Design the rear half of a treat toy's body, which swings on its wheels. Datum: middle of the axle; X along it, +Y rearward, Z up.

- Front half: meets it at y = 0 round a 37.5 radius ball cut flat at x = ±30.5, with shoulders of 4.6 radius at (x, z) = (±25.2, 23.2). Its screw bosses end at y = −11, at (x, z) = (±21, 13) and (±22, −16), for 2.6 x 10 screws. Its food trough has a bottom of 10 radius at z = 6.8 and 50-degree sides.
- Axles: 5.0 diameter through both flanks; an 8.5 flange on each has its outer face at x = ±26.3.
- Helmet, centred at z = 42, with a grooved brow band: holds a bowl of 26.8 radius and two 24 mm ear discs, which rest at x = ±26.
- Ballast: 119 g, 44 across, centred at y = 1, top at z = −20.7, underside radius 34.5. On it lies a foam pad, 25 (along X) x 12 x 4, centred at y = 0, to be squeezed by 1.2.

Loads: 70 N outward on an axle, 50 N on the helmet. Rinsed warm; 100,000 a year.

The shell has to carry the axles, the ballast and half the food path in one piece, so it is injection moulded in ABS and parts on the seam. The belly's wall is 2.2.

The seam cuts through the axle holes. A fork 1.7 thick inside each flank therefore reaches forward round the axle. It lengthens the bearing to 3.9 and gives the flange about 20 mm² to pull on: 70 N makes 3.5 MPa.

Four posts reach forward to the bosses. Their screw heads sit on floors 1.8 thick at the bottom of wells 5.5 to 6.5 wide, too deep for a pet. A lip 1.8 high locates the front half.

Two ribs reach under and over the ballast. Under it they stop 4 short of the seam, so that water runs to two drain slots there. The half trough is 1.2 thick at the seam. Ledges in the helmet's wall carry the ear discs. The brow band's grooves would lock in a two-part mould, so a slide from above forms them.

The part in CadQuery (millimetres):

```python
"""Rear shell."""

import math
import cadquery as cq

WALL = 2.2
DRAFT = 0.75
SLOPE = math.tan(math.radians(DRAFT))
GAP = 0.1  # between mouldings that nest
RUN = 0.3  # between mouldings that pass each other
RIB = 1.3
BEARING_D = 5.2
SADDLE_HALF, SADDLE_T, SADDLE_L, SADDLE_LEAD = 6.0, 1.7, 4.0, 0.8  # a fork inside each rear flank lengthens the bearing and bridges the seam
BELLY_R, FLANK_X = 37.5, 30.5
LIP_T = 0.95
LIP_H = 1.8
LIP_TOP = 17.0
DRAIN_X, DRAIN_W, DRAIN_L = 5.5, 3.0, 1.5  # two slots in the seam let washing water out from under the ballast
SHOULDER_X, SHOULDER_Z, SHOULDER_R, ELBOW_Y, ELBOW_R = 25.2, 23.2, 4.6, -11.5, 4.2
HEAD_Z, HELMET_R = 42.0, 28.4
HELMET_IN = 26.9
BROW_TILT, BROW_FRONT, BROW_BACK, BROW_R = 16.0, -1.9, 5.6, 29.4
BROW_ROUND = 0.7
GROOVES, GROOVE_W, GROOVE_DEPTH = (0.8, 3.3), 1.7, 0.55
EAR_R = 12.0
LUG_R = 14.6
LEDGE_R, LEDGE_X = 9.7, 26.0  # three ledges under each ear disc's rim hold it against a pinch; the front one is on the front shell
NECK_BLEND = 1.5
CLEAR_D = 2.9
WELL_D = 5.5
SCREWS = [(side * x, z) for x, z in ((21.0, 13.0), (22.0, -16.0)) for side in (1, -1)]
BOSS_Y = -11.0
POST_R = 4.0
SEAT_T = 1.8
TROUGH_Z, TROUGH_R, TROUGH_SLOPE = 6.8, 10.0, 50.0  # its round bottom and the slope of its sides
TROUGH_T = 1.2
TROUGH_DRAFT = 0.55
BALLAST_D = 44.0
BALLAST_H = 13.8
BALLAST_DOME = 34.5
BALLAST_Y = 1.0  # behind the axle, against the weight of dial, visor and arms
CRADLE_X, CRADLE_TOP, CRADLE_PLAY = 9.0, -12.0, 0.2  # two ribs of each shell reach under and over it
GUTTER = 4.0  # the ribs stop this far short of the seam, so that water runs to the drains
CUSHION, CUSHION_SQUEEZE = (25.0, 12.0, 4.0), 1.2  # foam, at its free size; the ribs squeeze it as the shells close
FAR = 120.0  # beyond any piece
BALLAST_TOP = BALLAST_H - BALLAST_DOME
SADDLE_X = FLANK_X - WALL - SADDLE_T


def leg(hypotenuse, other):
    return math.sqrt(hypotenuse**2 - other**2)


def brow_y(z):
    """Where the front face of the brow band lies at height z above the middle of the helmet."""
    return BROW_FRONT / math.cos(math.radians(BROW_TILT)) - z * math.tan(math.radians(BROW_TILT))


def brow_z(height, y):
    """The height at y of a line that runs square to the brow band, so far above the middle of the helmet."""
    return height / math.cos(math.radians(BROW_TILT)) + y * math.tan(math.radians(BROW_TILT))


def spindle(profile, x=0.0, z=0.0):
    """A round body along Y through (x, z), from its (radius, y) corners."""
    corners = [(0, profile[0][1]), *profile, (0, profile[-1][1])]
    return cq.Workplane("XY", origin=(x, 0, z)).polyline(corners).close().revolve(360, (0, 0, 0), (0, 1, 0))


def prism(corners, x0=-FAR, x1=FAR):
    """A side outline of (y, z) corners, drawn along X."""
    return cq.Workplane("YZ", origin=(x0, 0, 0)).polyline(corners).close().extrude(x1 - x0)


def block(x0, x1, z0, z1, y0, y1, taper):
    """A rectangle at y0 drawn along Y to y1; a negative taper widens it."""
    width, height = x1 - x0, z1 - z0
    loss = 2 * abs(y1 - y0) * math.tan(math.radians(taper))
    return (
        cq.Workplane("XZ", origin=((x0 + x1) / 2, y0, (z0 + z1) / 2))
        .rect(width, height)
        .workplane(offset=y0 - y1)
        .rect(width - loss, height - loss)
        .loft(ruled=True)
    )


def both(part):
    """A feature and its mirror image on the other flank."""
    return part.mirror("YZ", union=True)


def flanks(inset):
    """The room between the two flat flanks, drafted from the shells' seam."""
    x = FLANK_X - inset
    corners = [(x, 0), (x - FAR * SLOPE, FAR), (FAR * SLOPE - x, FAR), (-x, 0), (FAR * SLOPE - x, -FAR), (x - FAR * SLOPE, -FAR)]
    return cq.Workplane("XY").polyline(corners).close().extrude(FAR, both=True)


def belly(inset):
    return cq.Workplane("XY").sphere(BELLY_R - inset).intersect(flanks(inset))


def crown(radius):
    """The room in the back of the helmet: half a ball that runs on forward under the brow band."""
    diagonal = radius * math.sqrt(0.5)
    return (
        cq.Workplane("XY", origin=(0, 0, HEAD_Z))
        .moveTo(radius, 0)
        .threePointArc((diagonal, diagonal), (0, radius))
        .lineTo(0, -EAR_R)
        .lineTo(radius + EAR_R * SLOPE, -EAR_R)
        .close()
        .revolve(360, (0, 0, 0), (0, 1, 0))
    )


def shoulders(inset):
    """The upper arms: on each side a ridge with round ends that runs from the elbow back over the seam."""
    small, large = ELBOW_R - inset, SHOULDER_R - inset
    c = math.sqrt(0.5)
    ridge = (
        cq.Workplane(cq.Plane((SHOULDER_X, 0, SHOULDER_Z), (-1, 0, 0), (0, 0, -1)))
        .moveTo(0, ELBOW_Y - small)
        .threePointArc((small * c, ELBOW_Y - small * c), (small, ELBOW_Y))
        .lineTo(large, 0)
        .threePointArc((large * c, large * c), (0, large))
        .close()
        .revolve(360, (0, 0, 0), (0, 1, 0))
    )
    return both(ridge)


def rear_room():
    return belly(WALL).union(crown(HELMET_IN)).union(shoulders(WALL))


def rear_side():
    """All that lies behind the seam: it runs up the belly, round the ear discs and along the front of the brow band."""
    r = EAR_R + GAP
    eave = r + EAR_R / 2 * SLOPE
    return (
        cq.Workplane("YZ")
        .moveTo(0, HEAD_Z + r)
        .threePointArc((r, HEAD_Z), (0, HEAD_Z - r))
        .lineTo(0, -FAR)
        .lineTo(FAR, -FAR)
        .lineTo(FAR, HEAD_Z + FAR)
        .lineTo(brow_y(FAR), HEAD_Z + FAR)
        .lineTo(brow_y(eave), HEAD_Z + eave)
        .close()
        .extrude(FAR, both=True)
    )


def seam_section(inset):
    """The belly's outline at the seam, as thick as the lip is high."""
    return (
        cq.Workplane("XZ")
        .circle(BELLY_R - inset)
        .extrude(LIP_H)
        .intersect(cq.Workplane("XZ").rect(2 * (FLANK_X - inset), FAR).extrude(LIP_H))
    )


def seam_lip():
    """The inner half of the wall along the seam, which stands on the rear shell, but for the neck and the bearings."""
    return (
        seam_section(WALL - LIP_T)
        .cut(seam_section(WALL))
        .cut(cq.Workplane("XZ").center(0, LIP_TOP + FAR / 2).rect(FAR, FAR).extrude(LIP_H))
        .cut(cq.Workplane("XZ").rect(FAR, 2 * (SADDLE_HALF + WALL)).extrude(LIP_H))
    )


def trough_outline(plane, depth):
    """A V with a round bottom, so far outside the trough's food side."""
    c, s = math.cos(math.radians(TROUGH_SLOPE)), math.sin(math.radians(TROUGH_SLOPE))
    r, side = TROUGH_R + depth, HEAD_Z - 2 * depth
    x, z = r * s, TROUGH_Z + TROUGH_R - r * c
    return (
        plane.moveTo(-x, z)
        .threePointArc((0, TROUGH_Z - depth), (x, z))
        .lineTo(x + side * c, z + side * s)
        .lineTo(-x - side * c, z + side * s)
        .close()
    )


def trough_room(depth, taper):
    """The trough's outline drawn along Y from the seam."""
    start = trough_outline(cq.Workplane("XZ"), depth)
    end = depth - BELLY_R * math.tan(math.radians(taper))
    return trough_outline(start.workplane(offset=-BELLY_R), end).loft(ruled=True)


def trough(thickness):
    """Half of the food trough, from the seam to the back."""
    top = HEAD_Z - EAR_R - RUN
    head = cq.Workplane("XY").sphere((HELMET_IN + HELMET_R) / 2).translate((0, 0, HEAD_Z))
    return (
        trough_room(thickness, -TROUGH_DRAFT)
        .cut(trough_room(0, TROUGH_DRAFT))
        .intersect(belly(WALL / 2).union(head))
        .intersect(prism([(-FAR, -FAR), (FAR, -FAR), (FAR, top), (-FAR, top)]))
    )


def cradle():
    """Two ribs, from the seam to the back, that reach under and over the ballast; their ramps squeeze the cushion."""
    half, top = CUSHION[1] / 2, BALLAST_TOP + CRADLE_PLAY
    free, squeezed = BALLAST_TOP + CUSHION[2], BALLAST_TOP + CUSHION[2] - CUSHION_SQUEEZE
    rise = [(0, free), (half / 2, squeezed), (half + RUN, squeezed - GAP), (half + WALL, top + RUN), (BALLAST_D / 2, top), (BELLY_R, top - RUN), (BELLY_R, -FAR), (0, -FAR)]
    room = (
        cq.Workplane("XY")
        .cylinder(FAR, BALLAST_D / 2 + CRADLE_PLAY)
        .intersect(cq.Workplane("XY").sphere(BALLAST_DOME))
        .translate((0, BALLAST_Y, 0))
        .union(prism([(0, -FAR), (GUTTER, -FAR), (GUTTER, 0), (0, 0)]))
        .intersect(prism(rise))
    )
    return both(block(CRADLE_X - RIB / 2, CRADLE_X + RIB / 2, -BELLY_R, CRADLE_TOP, 0, BELLY_R, -DRAFT)).cut(room)


def saddle():
    """The fork that reaches past the seam round the stub axle, with a lead-in."""
    r = BEARING_D / 2
    mouth = [(0, r), (SADDLE_LEAD - SADDLE_L, r + GAP / 2), (-SADDLE_L, r + SADDLE_LEAD)]
    return (
        block(SADDLE_X, FLANK_X - WALL - GAP, -SADDLE_HALF, SADDLE_HALF, 0, -SADDLE_L, DRAFT)
        .cut(prism(mouth + [(y, -z) for y, z in reversed(mouth)]))
        .union(block(SADDLE_X, BELLY_R, -SADDLE_HALF, SADDLE_HALF, 0, BELLY_R, -DRAFT))
    )


def helmet_ledges():
    """Where the shell's wall runs on under the ear discs: at the top and bottom behind the seam."""
    r, y1 = LEDGE_R, LUG_R
    top = [(0, r), (y1, r), (y1, y1), (0, y1)]
    bottom = [(0, brow_z(-r, 0)), (y1, brow_z(-r, y1)), (y1, -y1), (0, -y1)]
    return both(prism(top, EAR_R, LEDGE_X).union(prism(bottom, EAR_R, LEDGE_X))).translate((0, 0, HEAD_Z))


def post_tie(x, z):
    """A rib from a screw post of the rear shell to the left flank, with a gusset toward the post's end."""
    start, flank = BOSS_Y + SEAT_T, FLANK_X - WALL
    corners = [(x, start), (x + POST_R + RUN, start), (flank - RUN, -LIP_H), (flank + RUN, RUN - LIP_H), (flank + RUN, RUN), (BELLY_R, RUN), (BELLY_R, BELLY_R), (x, BELLY_R)]
    return (
        cq.Workplane("XY", origin=(0, 0, z))
        .polyline(corners)
        .close()
        .extrude(WALL, both=True)
        .intersect(block(x, BELLY_R, z - RIB / 2, z + RIB / 2, BOSS_Y, BELLY_R, -DRAFT))
    )


def torso():
    """The belly and the helmet on it, turned about Z with a blend at the neck."""
    to_belly, to_helmet = BELLY_R + NECK_BLEND, HELMET_R + NECK_BLEND
    z = (to_belly**2 - to_helmet**2 + HEAD_Z**2) / (2 * HEAD_Z)  # the middle of the blend
    x = leg(to_belly, z)
    return (
        cq.Workplane("XZ")
        .moveTo(0, -BELLY_R)
        .threePointArc((BELLY_R, 0), (x * BELLY_R / to_belly, z * BELLY_R / to_belly))
        .threePointArc((x - NECK_BLEND, z), (x * HELMET_R / to_helmet, HEAD_Z + (z - HEAD_Z) * HELMET_R / to_helmet))
        .threePointArc((HELMET_R, HEAD_Z), (0, HEAD_Z + HELMET_R))
        .close()
        .revolve(360, (0, 0, 0), (0, 1, 0))
        .intersect(flanks(0))
    )


def brow_band():
    """The arch over the visor, with its two grooves."""
    tilt = math.radians(BROW_TILT)
    frame = cq.Plane((0, 0, HEAD_Z), (1, 0, 0), (0, -math.sin(tilt), math.cos(tilt)))
    section = cq.Workplane(frame).moveTo(0, BROW_FRONT - 1).lineTo(BROW_R, BROW_FRONT - 1)
    for along in GROOVES:
        section = section.lineTo(BROW_R, along - GROOVE_W / 2).threePointArc((BROW_R - GROOVE_DEPTH, along), (BROW_R, along + GROOVE_W / 2))
    bulge = BROW_ROUND * (1 - math.sqrt(0.5))
    band = (
        section.lineTo(BROW_R, BROW_BACK - BROW_ROUND)
        .threePointArc((BROW_R - bulge, BROW_BACK - bulge), (BROW_R - BROW_ROUND, BROW_BACK))
        .lineTo(0, BROW_BACK)
        .close()
        .revolve(360, (0, 0, 0), (0, 1, 0))
    )
    foot = HEAD_Z + EAR_R / 2
    return band.intersect(prism([(-FAR, foot), (FAR, foot), (FAR, FAR), (-FAR, FAR)]))


def drains():
    return both(block(DRAIN_X - DRAIN_W / 2, DRAIN_X + DRAIN_W / 2, -BELLY_R - 1, WALL + 1 - BELLY_R, DRAIN_L, -LIP_H - 1, -2 * DRAFT))


inside = cradle().union(both(saddle()))
for x, z in SCREWS:
    inside = inside.union(spindle([(POST_R - RUN, BOSS_Y), (POST_R, BOSS_Y + RUN), (POST_R + (BELLY_R - BOSS_Y) * SLOPE, BELLY_R)], x, z))
for x, z in SCREWS[::2]:
    inside = inside.union(both(post_tie(x, z)))
inside = inside.intersect(belly(WALL / 2)).union(trough(TROUGH_T))

shell = (
    torso()
    .union(brow_band())
    .union(shoulders(0))
    .intersect(rear_side().union(helmet_ledges()))
    .cut(rear_room())
    .union(inside)
    .union(seam_lip())
    .cut(drains())
    .cut(cq.Workplane("YZ").circle(BEARING_D / 2).extrude(FAR, both=True))
)
for x, z in SCREWS:  # screw wells
    seat = BOSS_Y + SEAT_T
    shell = shell.cut(spindle([(CLEAR_D / 2, BOSS_Y - 1), (CLEAR_D / 2, seat), (WELL_D / 2, seat), (WELL_D / 2 + (BELLY_R - seat) * SLOPE, BELLY_R)], x, z))

result = shell
```
